Two upright masts at the back of a machine guide a slide that moves in front of them. The opening between the masts faces a maintenance aisle and must be closed, so that nobody reaches the slide. It needn't be seen through, but it must come off with hand tools.

Datum: midway between the masts, at their middle height. Their flat back faces have M5 threads at x = ±175 and z = -429, 0 and 429. The masts are a weldment, so expect the threads to be off by half a millimetre. Clear panes on the same faces begin at x = ±193. Fixing lugs stand out from the back beyond z = ±489. Cross ties, flush with the back faces, close the opening from z = ±469 to the masts' ends at ±529.

The panel carries no load but a push by hand. Dry indoor air. Twelve a year.

This is a flat cover on two flat faces, so I keep it flat: 1.52 mm DC01 sheet, laser cut and powder coated. The masts back both long edges and six screws hold them, so folded rims would add work without need.

The width is 378. That leaves 4 mm to each pane, enough for their movement and too little for a finger. The height is 962, which stops 8 mm short of the fixing lugs and laps each cross tie by 12 mm, so no gap is left above or below.

The six holes are 6.6 for M5 screws. That gives 0.8 mm of play all round, more than the half millimetre the welded masts may be out, and a button head still covers the hole. They lie 14 mm in from the long edges.

Corners are rounded to 3 mm for the hands that lift it off. At about 4.3 kg one person can do that.

The part in OpenSCAD (millimetres):

```openscad
// Mast panel.

$fn = 96;

THIN_FOLD_THICKNESS = 1.52;
MAST_LENGTH = 1058;
MAST_XS = [-264, 118];
MAST_SPAN = MAST_XS[1] - MAST_XS[0];
MAST_PANEL = [MAST_SPAN - 4, MAST_LENGTH - 96];
MAST_PANEL_ZS = [100, 529, 958];
MAST_BOLT = 16;

function about(size, middle = 0) = [middle - size / 2, middle + size / 2];

// Round holes.
module pierce(points, d) {
    for (p = points)
        translate(p) circle(d = d);
}

MAST_PANEL_BOLTS = [
    for (x = about(MAST_SPAN - 2 * MAST_BOLT), z = MAST_PANEL_ZS)
        [x, z - MAST_LENGTH / 2]
];
size = MAST_PANEL;
thickness = THIN_FOLD_THICKNESS;
radius = 3;

rotate([90, 0, 0])
    linear_extrude(height = thickness)
        difference() {
            offset(r = radius)
                square([size[0] - 2 * radius, size[1] - 2 * radius], center = true);
            pierce(MAST_PANEL_BOLTS, 6.6);
        }
```
